- Roof, sides and rear of a housing for two plug-in optical modules on a server card; it guides them and shields at 10 GHz.
- Datum: x from the mouth, y from the middle, z from the board's top at x 43. The housing leans 1.5 degrees about that point, mouth up.
- Clear inside: y ±14.125, z 0.5 to 9.45, back to x 50.3.
- Board holes, plated, 1.05 mm: y -14.25 at x 16.9, 26.9, 36.9, 46.9; y +14.25 at x 11.9, 21.9, 31.9, 41.9; x 50.43 at y ±2.33, ±7.13, ±11.93.
- A separate floor has skirts outside the sides, inner faces y ±14.375, x 5.5 to 34, up to z 4. Their windows, 1.9 wide, z 1.6 to 3.05, are at x 7.5, 16.1, 22.3, 31.9. Their bends pass under the sides, up to z 1, with 2 mm gaps for the tails.
- A middle wall, 0.25 thick, sends tabs through the roof: 3.5 long at x 14.8, 30.1, 45.4; 4.0 long at x 8.4, 22.5, 37.8.
- Spring lugs, 1.2 wide, pass out through the rear at y ±2.83 and ±11.43, z 6.4 to 7.1.
- Soft soldered to the part: a band of shielding fingers round the mouth, x 0 to 1, and, inside the rear, the backs of the two ejector springs that carry these lugs.
- Loads: 90 N pull on a module; 18 N rearward per port.
- Air 0 to 55 °C, must pass through. 4,000 a year.

One strip of 0.25 mm nickel silver, cut and folded in a progressive die, makes the roof, both sides and the rear. The alloy takes solder and resists rust without plating, also on its cut edges.

Fourteen press-fit tails enter the board. Each is 1.25 mm wide over an open eye, so it squeezes into the 1.05 mm hole. The tails are stepped in length to follow the lean, and their shoulders rest on the board.

Four barbs in each side lean out 14 degrees and stand out 1.2 x sin 14° = 0.29 mm, into the floor's windows. Flaps from the rear wall wrap the sides and cover the corners from z 0.9 to 8.6.

Air passes through 28 roof holes and four in each side. They are 2 mm wide, a fifteenth of the 30 mm wavelength at 10 GHz. The rear corners set the height of the flaps: if these stopped at z 4.5, each corner would be open from there to the roof at 9.45, 5 mm long, a sixth of the wavelength. So the flaps reach up to z 8.6, just below the corner reliefs, which are open less than 2 mm across.

The 90 N pull is the open point. I estimate first yield near 33 N, so a pull test has to come before release.

The part in CadQuery (millimetres):

```python
"""Cage shell."""

from math import radians, tan
import cadquery as cq

CAGE_TILT = 1.5  # mouth up, as on cages for plug-in cards, so that the latch has room in the chassis window
STRIP, PORT_W, PORT_H, CAGE_L, STANDOFF = 0.25, 14, 8.95, 50.3, 0.25  # the standard's 48.8 deep, and 1.5 for the ejectors
PORT_PITCH = PORT_W + STRIP
INSIDE, FLOOR_TOP = PORT_PITCH - STRIP / 2, STANDOFF + STRIP
CEILING = FLOOR_TOP + PORT_H
WALL_L, CORNER_RELIEF = CAGE_L - 0.3, 0.8
VENT_D, VENT_X, VENT_PITCH, VENT_ROW, SIDE_VENT_Z = 2, 8.5, 9.2, 4, 7.2
VENTS = [(VENT_X + VENT_PITCH * (k + (row == 0) / 2), side * PORT_PITCH / 2 + row * VENT_ROW)
         for side in (-1, 1) for row in (-1, 0, 1) for k in range(4 if row == 0 else 5)]
SIDE_VENTS = [(VENT_X + VENT_PITCH * k, SIDE_VENT_Z) for k in range(4)]
SIDE_WINDOW_AT, SIDE_WINDOW = (42.2, 3.5), (2.7, 1.2)
FLAP_L, FLAP_Z = 2.7, (0.9, 8.6)  # up to just below the corner reliefs, to shield the corners at 10 GHz
SIDE_TAILS = {-1: (16.9, 26.9, 36.9, 46.9), 1: (11.9, 21.9, 31.9, 41.9)}
REAR_TAILS = [side * PORT_PITCH / 2 + k * 4.8 for side in (-1, 1) for k in (-1, 0, 1)]
TAIL_L = 3.05
TAIL_W = 1.25
SHOULDER = 1.6
EYE_L, EYE_W, EYE_Z = 1.6, 0.45, -0.9
KEY_TABS, KEY_TAB_L = (14.8, 30.1, 45.4), 3.5
FOLD_TABS = (8.4, 22.5, 37.8)
FOLD_TAB_W = 1.8
FOLD_TAB_GAP = 0.4
FOLD_SLOT_L, SLOT_W = 2 * FOLD_TAB_W + FOLD_TAB_GAP + 0.1, 0.35
ROOF_SLOTS = [(x, KEY_TAB_L + 0.1) for x in KEY_TABS] + [(x, FOLD_SLOT_L) for x in FOLD_TABS]
SKIRT_X = (5.5, 34)
SKIRT_R = 0.5
BARBS, BARB_W, BARB_Z, BARB_L, BARB_RISE = (7.5, 16.1, 22.3, 31.9), 1.8, 1.8, 1.2, 14
LUG_Y = 4.3
LUG_W = 1.2
LUG_Z = 6.4
LUG_WINDOWS = [(side * PORT_PITCH / 2 + way * LUG_Y, LUG_Z + 0.3) for side in (-1, 1) for way in (-1, 1)]
LUG_WINDOW = (LUG_W + 0.2, 1.6)
SOCKET_X = 38.4
SOCKET = (9.2, 11.2, 5.4)
SOCKET_PEG_X = SOCKET_X + SOCKET[0] / 2


def seat(x):
    """Height of the board's top under a cage's wall."""
    return (x - SOCKET_PEG_X) * tan(radians(CAGE_TILT))


def tail(at, x):
    """Outline of a press-fit tail with its shoulder, at a place along its wall and at x behind the mouth."""
    low = [(SHOULDER / 2, 0), (0.4, 0), (TAIL_W / 2, EYE_Z + 0.4), (TAIL_W / 2, EYE_Z - 0.4), (0.25, -TAIL_L)]
    half = [(SHOULDER / 2, 1)] + [(u, z + seat(x)) for u, z in low]
    return [(at - u, z) for u, z in half] + [(at + u, z) for u, z in half[::-1]]


def draw_tails(plane, places, x=None):
    """Outlines of a wall's tails and their eyes, ready to extrude."""
    for at in places:
        plane = plane.polyline(tail(at, x or at)).close()
    return plane.pushPoints([(at, EYE_Z + seat(x or at)) for at in places]).slot2D(EYE_L, EYE_W, 90)


def wall_outline():
    """A cage's side wall in x, z, below its bend; it steps up over the floor's skirt."""
    front, back, step, top = SKIRT_X[0] - 0.3, SKIRT_X[1] + 0.3, FLOOR_TOP + SKIRT_R, CEILING - STRIP
    return [(0, FLOOR_TOP), (front, FLOOR_TOP), (front, step), (back, step), (back, STANDOFF), (WALL_L, STANDOFF), (WALL_L, top), (0, top)]


top = CEILING - STRIP
outside, roof_top, lip = INSIDE + STRIP, CEILING + STRIP, top - 0.1

# roof with its three bends
shell = (
    cq.Workplane("YZ")
    .polyline([(-outside, lip), (-outside, roof_top), (outside, roof_top), (outside, lip),
               (INSIDE, lip), (INSIDE, CEILING), (-INSIDE, CEILING), (-INSIDE, lip)])
    .close()
    .extrude(WALL_L)
    .edges("|X").edges(">>Z[-2]").fillet(STRIP)
    .edges("|X and >Z").fillet(2 * STRIP)
)
rear_bend = (
    cq.Workplane("XZ")
    .polyline([(WALL_L - 1, CEILING), (WALL_L - 1, roof_top), (CAGE_L + STRIP, roof_top),
               (CAGE_L + STRIP, lip), (CAGE_L, lip), (CAGE_L, CEILING)])
    .close()
    .extrude(INSIDE, both=True)
    .edges(cq.selectors.NearestToPointSelector((CAGE_L, 0, CEILING))).fillet(STRIP)
    .edges("|Y and >X and >Z").fillet(2 * STRIP)
)
shell = shell.union(rear_bend)
openings = cq.Workplane("XY", origin=(0, 0, CEILING)).pushPoints(VENTS).circle(VENT_D / 2)
for x, length in ROOF_SLOTS:
    openings = openings.pushPoints([(x, 0)]).rect(length, SLOT_W)
shell = shell.cut(openings.extrude(STRIP))

# side walls with tails, and barbs for the floor
for side, tails in SIDE_TAILS.items():
    plane = cq.Workplane("XZ", origin=(0, side * PORT_PITCH, 0))
    wall = (
        plane.polyline(wall_outline()).close()
        .pushPoints(SIDE_VENTS).circle(VENT_D / 2)
        .pushPoints([SIDE_WINDOW_AT]).rect(*SIDE_WINDOW)
        .pushPoints([(x, BARB_Z + BARB_L / 2) for x in BARBS]).rect(BARB_W, BARB_L)
        .extrude(STRIP / 2, both=True)
    )
    barbs = (
        cq.Workplane("XY")
        .pushPoints([(x, 0) for x in BARBS])
        .box(BARB_W, STRIP, BARB_L, centered=(True, True, False))
        .rotate((0, 0, 0), (1, 0, 0), -side * BARB_RISE)
        .translate((0, side * PORT_PITCH, BARB_Z))
    )
    wall = wall.union(draw_tails(plane, tails).extrude(STRIP / 2, both=True))
    shell = shell.union(wall).union(barbs)

# rear wall, with windows for the ejectors' lugs; its flaps wrap the side walls
plane = cq.Workplane("YZ", origin=(CAGE_L, 0, 0))
rear_wall = (
    plane.polyline([(-INSIDE, STANDOFF), (INSIDE, STANDOFF), (INSIDE, top), (-INSIDE, top)]).close()
    .pushPoints(LUG_WINDOWS).rect(*LUG_WINDOW)
    .extrude(STRIP)
)
rear_wall = rear_wall.union(draw_tails(plane, REAR_TAILS, CAGE_L).extrude(STRIP))
y = outside + 0.02
flaps = (
    cq.Workplane("XY", origin=(0, 0, FLAP_Z[0]))
    .polyline([(CAGE_L, INSIDE - 1), (CAGE_L + STRIP, INSIDE - 1), (CAGE_L + STRIP, y + STRIP),
               (CAGE_L - FLAP_L, y + STRIP), (CAGE_L - FLAP_L, y), (CAGE_L, y)])
    .close()
    .extrude(FLAP_Z[1] - FLAP_Z[0])
    .edges(cq.selectors.NearestToPointSelector((CAGE_L, y, sum(FLAP_Z) / 2))).fillet(STRIP)
    .edges("|Z and >X and >Y").fillet(2 * STRIP)
    .mirror("XZ", union=True)
)
corners = (
    cq.Workplane("XY", origin=(0, 0, CEILING))
    .pushPoints([(CAGE_L, side * INSIDE) for side in (-1, 1)])
    .box(*[2 * CORNER_RELIEF] * 3)
)
shell = shell.union(rear_wall).union(flaps).cut(corners)

result = shell
```
